The tail of a small two-wheeled car rolls on a bought ball unit. This part joins that unit to the deck above; 200 are needed yearly, with no tooling budget.

Datum: middle of the ball unit's seat; x left, y rearward, z up, mm.
- Ball unit: flange 48 x 32, 1.6 thick, with 4 mm holes at x ±19, y 0, for 3.5 x 9.5 tapping screws driven from below.
- Deck underside: z 24.2, with 3.4 mm holes at (−20, −8) and (25, −8), screws entering from above.
- A battery box stands at x −25.5 on the right and at y −25 in front; where x is below −13.5, its wall is at y −13, with the inner corner rounded 5.
- Upward load: 32 N.
- Door sills: 45 N, forward or rearward, at z −10.
- Pupils mount it with a screwdriver only.

The sill decides the shape: 45 N acts 34 mm below the deck and tries to tear the part off its screws. Both deck holes lie ahead of the ball, so a forward push is the worse case. A toe runs 20.5 mm forward along the deck, braced by a gusset, and gives the screws a 12.5 mm lever. They share 123 N. With the flange ending at the screw lugs, the lever would be 4.5 mm and the pull 340 N.

The stem is a tube, 22 mm outside and 17 mm inside. Just below the flange it sees about 2 MPa, low enough for a load across printed layers. A web each side reaches an 8 mm boss with a 2.8 mm pilot hole for the ball unit's tapping screw.

I print it in PETG, upside down on its 5 mm flange, which needs no supports. The nut pockets then face up. They grip the lock nuts, so a screwdriver from above is enough.

CAD program (CadQuery, mm):

```python
"""Caster post. Origin: the middle of the ball transfer's seat."""

import math

import cadquery as cq

SIDES = (-1, 1)  # right, left
M3_CLEAR = 3.4
TRAP, TRAP_DEEP = (5.7, 5.4), 2  # hexagon pockets that the nuts are pressed into: flats at the mouth and at the floor
TAPPER_L = 9.5
TAPPER_PILOT = 2.8
LEAD_IN = 0.4
TYRE_D = 65
AXLE_Z = TYRE_D / 2
CASE_H = 22.4
DECK_Z = AXLE_Z + CASE_H / 2 + 0.5
EAR_R = 4.5
EAR_T = 5  # lugs of all that hangs under the deck
LUG_NUT_Z = DECK_Z - EAR_T + TRAP_DEEP
CASTER_Y = 154
TRANSFER_H = 20
TRANSFER_PITCH = 38
CASTER_SCREWS = [(-20, 146), (25, 146)]  # the deck's holes, from the middle of the car's axle
CASTER_D, CASTER_BORE, CASTER_BOSS, CASTER_TOE, GUSSET_T, GUSSET_H = 22, 17, 8, 16, 4, 14


def both(x, y):
    return [(s * x, y) for s in SIDES]


TRANSFER_HOLES = both(TRANSFER_PITCH / 2, 0)


def nut_trap():
    """A pocket that grips a lock nut and keeps it from turning. Origin: on its floor; it opens toward -z."""
    mouth, floor = TRAP
    return (
        cq.Workplane("XY")
        .workplane(offset=-TRAP_DEEP)
        .polygon(6, mouth / math.cos(math.pi / 6))
        .workplane(offset=TRAP_DEEP)
        .polygon(6, floor / math.cos(math.pi / 6))
        .loft(combine=True)
    )


def hull(outline, circles):
    """Draws the taut outline around circles (x, y, radius), listed counterclockwise."""
    normals = [
        math.atan2(y1 - y0, x1 - x0) - math.acos((r0 - r1) / math.hypot(x1 - x0, y1 - y0))
        for (x0, y0, r0), (x1, y1, r1) in zip(circles, circles[1:] + circles[:1])
    ]
    for i, (x, y, r) in enumerate(circles):
        start = normals[i - 1]
        sweep = (normals[i] - start) % (2 * math.pi)
        first, middle, last = [
            (x + r * math.cos(a), y + r * math.sin(a)) for a in (start, start + sweep / 2, start + sweep)
        ]
        outline = outline.lineTo(*first) if i else outline.moveTo(*first)
        outline = outline.threePointArc(middle, last)
    return outline.close()


height, trap = DECK_Z - TRANSFER_H, nut_trap()
lugs = [(x, y - CASTER_Y) for x, y in CASTER_SCREWS]

# stem, with a web to the boss over each hole of the ball unit's flange
post = (
    cq.Workplane("XY")
    .circle(CASTER_D / 2)
    .extrude(height)
    .union(cq.Workplane("XY").rect(TRANSFER_PITCH, GUSSET_T).extrude(height))
    .union(cq.Workplane("XY").pushPoints(TRANSFER_HOLES).circle(CASTER_BOSS / 2).extrude(height))
)

# flange, with a toe against tipping
under = cq.Workplane("XY", origin=(0, 0, height - EAR_T))
left_hole, right_hole = TRANSFER_HOLES
rounds = [(*at, EAR_R) for at in lugs + [right_hole]] + [(0, 0, CASTER_D / 2 + 1), (*left_hole, EAR_R)]
flange = (
    hull(under, rounds)
    .extrude(EAR_T)
    .union(under.center(0, -CASTER_TOE / 2).slot2D(CASTER_TOE + 2 * EAR_R, 2 * EAR_R, 90).extrude(EAR_T))
    .cut(
        cq.Workplane("XY", origin=(0, 0, height - EAR_T))
        .pushPoints(lugs)
        .circle(M3_CLEAR / 2)
        .extrude(EAR_T)
    )
)

gusset = (
    cq.Workplane("YZ")
    .polyline([
        (-CASTER_TOE - EAR_R / 2, height - EAR_T),
        (1 - CASTER_D / 2, height - EAR_T - GUSSET_H),
        (1 - CASTER_D / 2, height - EAR_T),
    ])
    .close()
    .extrude(GUSSET_T / 2, both=True)
)

post = post.union(flange).union(gusset)
post = post.cut(cq.Workplane("XY").circle(CASTER_BORE / 2).extrude(height))
for x, y in lugs:
    post = post.cut(trap.translate((x, y, LUG_NUT_Z - TRANSFER_H)))
post = (
    post.faces("<Z")
    .workplane(origin=(0, 0, 0))
    .pushPoints(TRANSFER_HOLES)
    .cskHole(TAPPER_PILOT, TAPPER_PILOT + 2 * LEAD_IN, 90, depth=TAPPER_L)
)

result = post
```
